We need 1,500 pistons a year for a double-acting gripper cylinder. The piston pulls and pushes two levers that enter its rod from opposite sides. Heights are from the foot face.

- Bore 25 mm, stroke 8.1; the rod runs in a 9 mm hole.
- The foot lands on a plastic cap; the upper stop face is at 21.
- Carries a 25 x 18 x 2.2 seal and, below it, a split magnet ring 24 x 12 x 2.4 sensed through the bore wall.
- Lever noses: 3.99 high, 3.2 thick, centred at 40.2, both reaching almost to the axis.
- On assembly the rod's end passes a fitted rod seal with a free opening of 8.2 mm, and must then be turned toward the levers from above.
- A fixed screw crosses above the rod at 48.
- At 8 bar: 393 N pushing, 342 N pulling.
- Leave a seat for a spring above the seal.

Noses and rod both rub, so piston and rod are one piece of 420 stainless, turned, hardened and ground on rod and window.

One window, 6 wide and 4.00 high, takes both noses with 0.01 mm of play. Its 1.3 mm corners leave 3.4 mm of flat for the 3.2 mm noses. It lies in a head reduced to 8 mm, with a 30 degree cone up to the 8.93 mm rod, so its edges pass the 8.2 mm seal opening without touching. The walls beside the window total 7.3 mm²; 342 N gives 47 MPa.

This steel is magnetic and would short-circuit the ring's field, so the lip below the magnet is only 14.5 mm across. A 1.5 mm screwdriver slot in the tip turns the window toward the levers. The top, at 46, stays 2 mm under the crossing screw. A 19 mm step above the seal seats the spring.

The model, in build123d:

```python
"""Piston."""

import math
from build123d import *

STROKE = 7                                  # of each jaw
PISTON_STROKE = 8.1
EDGE = 0.3                                  # edge break and lead-in
PIVOT_Z = 53
ROD_BORE_D = 9
CLIP_Z = 2
CLIP_T = 1.2
REAR_CAP_H = 5
LEAD_ANGLE = 30                             # of every edge that a seal passes
REAR_CAP_Z = CLIP_Z + CLIP_T
FORK_ARM, FORK_OUT = 13.5, 3                # the open jaw's pin lies so far above and outside the pivot
OPEN_ANGLE = math.degrees(math.atan(FORK_OUT / FORK_ARM))
CLOSED_ANGLE = math.degrees(math.atan((FORK_OUT - STROKE) / FORK_ARM))
NOSE_ARM = PISTON_STROKE / (math.sin(math.radians(OPEN_ANGLE)) - math.sin(math.radians(CLOSED_ANGLE)))
NOSE_Z = PIVOT_Z + NOSE_ARM * math.sin(math.radians(OPEN_ANGLE))
LINK_PLAY = 0.01                            # in window and fork, both ground; with the pivot's, a free jaw floats 0.02 each way
NOSE_D = 4 - LINK_PLAY
FOOT_D, FOOT_H = 14.5, 0.8                  # a narrow lip, since the piston's steel shunts the magnet
MAGNET_SEAT_D, MAGNET_SEAT_H = 12, 2.5
FLANGE_D, FLANGE_H = 24.8, 1.2
SEAL_GROOVE_D, SEAL_GROOVE_W = 18, 2.5
SPRING_SEAT_D, SPRING_SEAT_H = 19, 2.5      # for the optional closing spring
SHOULDER_D, SHOULDER_TOP, STEP_R = 16, 21, 0.6
ROD_RELIEF_D, ROD_RELIEF_W = 8.5, 1.1       # for the grinding wheel
ROD_D, ROD_TOP = ROD_BORE_D - 0.07, 36.4    # 0.045 of play once the guide is anodised
ROD_HEAD_D, PISTON_H, ROD_LEAD = 8, 46, 1.2  # the head passes the seated rod seal's 8.2 bore, so the window's edges don't cut it
WINDOW_W, WINDOW_H, WINDOW_R = 6, NOSE_D + LINK_PLAY, 1.3  # takes both noses, which keep the piston from turning
WINDOW_LEAD = 0.6
TIP_SLOT_W, TIP_SLOT_DEPTH = 1.5, 1         # to turn the window toward the levers
ROD_HEAD_Z = ROD_TOP + (ROD_D - ROD_HEAD_D) / 2 / math.tan(math.radians(LEAD_ANGLE))
ROD_TIP_D = ROD_HEAD_D - 2 * ROD_LEAD * math.tan(math.radians(LEAD_ANGLE))
SEAL_GROOVE_Z = FOOT_H + MAGNET_SEAT_H + FLANGE_H
FLANGE_TOP = SEAL_GROOVE_Z + SEAL_GROOVE_W + FLANGE_H
PISTON_Z = REAR_CAP_Z + REAR_CAP_H + PISTON_STROKE  # jaws open
WINDOW_Z = NOSE_Z - PISTON_Z
DOWN = (Align.CENTER, Align.CENTER, Align.MAX)


def corners(sketch, *points):
    """The sketch's vertices that lie nearest to the points."""
    return [sketch.vertices().sort_by_distance((*p, 0))[0] for p in points]


steps = [(FOOT_D, FOOT_H), (MAGNET_SEAT_D, FOOT_H + MAGNET_SEAT_H), (FLANGE_D, SEAL_GROOVE_Z),
         (SEAL_GROOVE_D, SEAL_GROOVE_Z + SEAL_GROOVE_W), (FLANGE_D, FLANGE_TOP),
         (SPRING_SEAT_D, FLANGE_TOP + SPRING_SEAT_H), (SHOULDER_D, SHOULDER_TOP),
         (ROD_RELIEF_D, SHOULDER_TOP + ROD_RELIEF_W), (ROD_D, ROD_TOP)]
points = [(0, 0)]
for d, top in steps:
    points += [(d / 2, points[-1][1]), (d / 2, top)]
with BuildPart() as piston:
    with BuildSketch(Plane.XZ) as half:
        Polygon(*points, (ROD_HEAD_D / 2, ROD_HEAD_Z), (ROD_HEAD_D / 2, PISTON_H - ROD_LEAD), (ROD_TIP_D / 2, PISTON_H), (0, PISTON_H), align=None)
        chamfer(corners(half, (FOOT_D / 2, 0), (FLANGE_D / 2, FOOT_H + MAGNET_SEAT_H), (FLANGE_D / 2, FLANGE_TOP),
                        (SPRING_SEAT_D / 2, FLANGE_TOP + SPRING_SEAT_H), (SHOULDER_D / 2, SHOULDER_TOP)), EDGE)
        fillet(corners(half, (SPRING_SEAT_D / 2, FLANGE_TOP), (SHOULDER_D / 2, FLANGE_TOP + SPRING_SEAT_H)), STEP_R)
    revolve(axis=Axis.Z)

    # Window for the levers' noses with a lead-in at each side, and the screwdriver slot
    with BuildSketch(Plane.YZ):
        with Locations((0, WINDOW_Z)):
            RectangleRounded(WINDOW_W, WINDOW_H, WINDOW_R)
    extrude(amount=ROD_D, both=True, mode=Mode.SUBTRACT)
    with BuildSketch(Plane.XZ):
        with Locations((0, WINDOW_Z)), GridLocations(ROD_HEAD_D, WINDOW_H, 2, 2):
            RegularPolygon(WINDOW_LEAD, 4)
    extrude(amount=ROD_D, both=True, mode=Mode.SUBTRACT)
    with Locations((0, 0, PISTON_H)):
        Box(2 * ROD_D, TIP_SLOT_W, TIP_SLOT_DEPTH, align=DOWN, mode=Mode.SUBTRACT)

result = piston.part
```
